- Closes the top of a steel column and carries the bearing at one end of a turning frame.
- Column: hollow section 200 x 300 mm, 6 mm wall. Datum: its centre, x along the frame's axis, away from the frame.
- Bearing block: foot 60 x 206 mm, centred at x = -47, held by two M16 bolts at y = ±79.5.
- The block's seat must be flat and at a set height above the column's base, to within what a machined face gives; the column itself is only sawn and welded.
- Load: 3,100 N down through the block.
- The column must not trap gas while it is welded.
- 120 a year.

Welding pulls the column about, so the seat has to be cut afterwards. The cap starts as laser-cut S235 plate, 20 mm thick, and is faced to 18 mm once it is on the column. At 196 x 296 mm it is 2 mm smaller all round than the column, which leaves a ledge for the weld.

The block sits off centre, 47 mm from the nearer wall's inner face. Taken as a strip across the 188 mm opening, the plate sees 3,100 x 47 x 141 / 188 = 109 N m. Over 206 mm of width, less the two bolt holes, that is about 12 MPa. The 18 mm serves the threads more: it gives each M16 bolt more than its own diameter of grip.

Two 6.6 mm holes let gas out of the column. They lie at x = 40, in a round island 76 mm across that the facing cut leaves standing. The island ends 19 mm short of the block's foot.

The part in FreeCAD (millimetres):

```python
"""Tail cap."""

import FreeCAD as App
import Part
from FreeCAD import Vector

CLEARANCE = {3: 3.4, 4: 4.5, 5: 5.5, 6: 6.6, 8: 9, 10: 11, 12: 13.5, 16: 18}  # ISO 273, medium, except M16, which is 17.5 there
WELDED_PLATE, FACED_PLATE = 20, 18  # a seat on a weldment, before and after it is faced
ISLAND_D, VENTS = 76, [(0, -20), (0, 20)]  # left unfaced, round the holes that vent the column
COLUMN_OUT = 962
COLUMN = (200, 300)
COLUMN_CAP = FACED_PLATE
PILLOW_BOLTS = 159
PILLOW_OUT = 915


def oblong(wide, high, r, thickness):
    plate = Part.makeBox(wide, high, thickness, Vector(-wide / 2, -high / 2, 0))
    return plate.makeFillet(r, [e for e in plate.Edges if e.BoundBox.ZLength > thickness / 2])


def faced_plate(plate, island):
    boss = Part.makeCylinder(ISLAND_D / 2, WELDED_PLATE, Vector(island, 0, 0))
    vents = [Part.makeCylinder(CLEARANCE[6] / 2, WELDED_PLATE, Vector(island + x, y, 0)) for x, y in VENTS]
    return plate.fuse(boss).removeSplitter().cut(vents)


island = 40
bolts = [(PILLOW_OUT - COLUMN_OUT, side * PILLOW_BOLTS / 2) for side in (-1, 1)]

cap = faced_plate(oblong(COLUMN[0] - 4, COLUMN[1] - 4, 10, FACED_PLATE), island)
cap = cap.cut([Part.makeCylinder(16 / 2, COLUMN_CAP, Vector(x, y, 0)) for x, y in bolts])

result = cap.removeSplitter()
Part.show(result)
```
